A drag chain rolls along the bridge of a soldering machine, and its moving end needs a shelf that travels with the carriage; 40 a year. The chain's bend sets the shelf's top. From that level and the middle of the carriage's rear face, the carriage offers M4 threads at ±30 mm across, 36.5 and 61.5 mm down. The chain's foot takes two M5 screws 55 mm to one side, 119 and 169 mm behind the face. A sensor box needs two M3 screws at ±20 mm, 45 mm behind, and an earth lug one M4 screw 55 mm to the other side, 144 mm behind. Chain and cables weigh up to 30 N, and the carriage is 140 mm wide.

This is a cantilever: 30 N hangs 144 mm behind the carriage. An L of folded steel carries it, with a shelf 140 × 196 mm and a leg 73.5 mm high that lies against the rear face.

Thickness follows from sag. At 3 mm the stress across the upper screw holes is only 30 × 144 / 197 = 22 MPa, and the chain's end sinks by about 1 mm. At 2 mm it would sink 3.4 times as far and tilt the chain.

The sheet also has to hold threads. M3 and M4 are tapped straight into it, with at least four turns. M5 would get fewer than four, and the chain pulls on those screws at every stroke, so two 6.4 mm holes take press-in nuts of harder steel. The bracket is laser-cut with one bend, then zinc-plated, which lets the earth lug make contact.

The part in CadQuery (millimetres):

```python
"""Loop bracket. Its shelf, z = 0 on top, takes the moving end of the drag chain; z points down, y back from the carriage's rear face."""

import cadquery as cq


def both(size, middle=0):
    return (middle - size, middle + size)


def grid(firsts, seconds):
    return [(a, b) for a in firsts for b in seconds]


CLEAR = {3: 3.4, 4: 4.5, 5: 5.5, 6: 6.6, 8: 9}
CLINCH_HOLE = {3: 4.2, 4: 5.4, 5: 6.4}
SHEET = 1.5
BEAM_Z = 1035
BEAM_H = 170
COLUMN_TOP = BEAM_Z + BEAM_H / 2
CABLE_TRAY_Y = 746
CABLE_TRAY_W = 104
LOOP_T = 3
CHAIN_R = 75
CHAIN_SCREWS = grid((15,), both(25))
LOOP_Z = COLUMN_TOP + SHEET + 2 * CHAIN_R
LOOP_BRACKET_SCREWS, SHELF_HUB_Y = grid(both(30), (130, 155)), 45
CARRIAGE = (140, 150)
Z_FACE_Y = 587
Z_MID = 1080
Z_PLATE_T = 15
HUB_SCREWS = both(20)
SHELF_EARTH_X = 55

LOOP_FOOT_Z = Z_MID + LOOP_BRACKET_SCREWS[0][1] - 12
SHELF_CHAIN_Y = CABLE_TRAY_Y - Z_FACE_Y - Z_PLATE_T
LOOP_REACH = SHELF_CHAIN_Y + CABLE_TRAY_W / 2
SHELF_CHAIN_SCREWS = [(CARRIAGE[0] / 2 - x, SHELF_CHAIN_Y + y) for x, y in CHAIN_SCREWS]
DEPTH = LOOP_Z - LOOP_FOOT_Z

# Bent sheet, seen from the side
bracket = (
    cq.Workplane("YZ")
    .moveTo(LOOP_REACH, 0)
    .lineTo(2 * LOOP_T, 0)
    .tangentArcPoint((0, 2 * LOOP_T), relative=False)
    .lineTo(0, DEPTH)
    .lineTo(LOOP_T, DEPTH)
    .lineTo(LOOP_T, 2 * LOOP_T)
    .tangentArcPoint((2 * LOOP_T, LOOP_T), relative=False)
    .lineTo(LOOP_REACH, LOOP_T)
    .close()
    .extrude(CARRIAGE[0] / 2, both=True)
)

# Screw holes in the flange
bracket = (
    bracket.copyWorkplane(cq.Workplane("XZ"))
    .pushPoints([(x, LOOP_Z - Z_MID - z) for x, z in LOOP_BRACKET_SCREWS])
    .circle(CLEAR[4] / 2)
    .cutBlind(-LOOP_T)
)

# Holes in the shelf: chain, earth, hub
for points, d in (
    (SHELF_CHAIN_SCREWS, CLINCH_HOLE[5]),
    ([(-SHELF_EARTH_X, SHELF_CHAIN_Y)], 4),
    (grid(HUB_SCREWS, (SHELF_HUB_Y,)), 3),
):
    bracket = (
        bracket.copyWorkplane(cq.Workplane("XY"))
        .pushPoints(points)
        .circle(d / 2)
        .cutBlind(LOOP_T)
    )

result = bracket
```
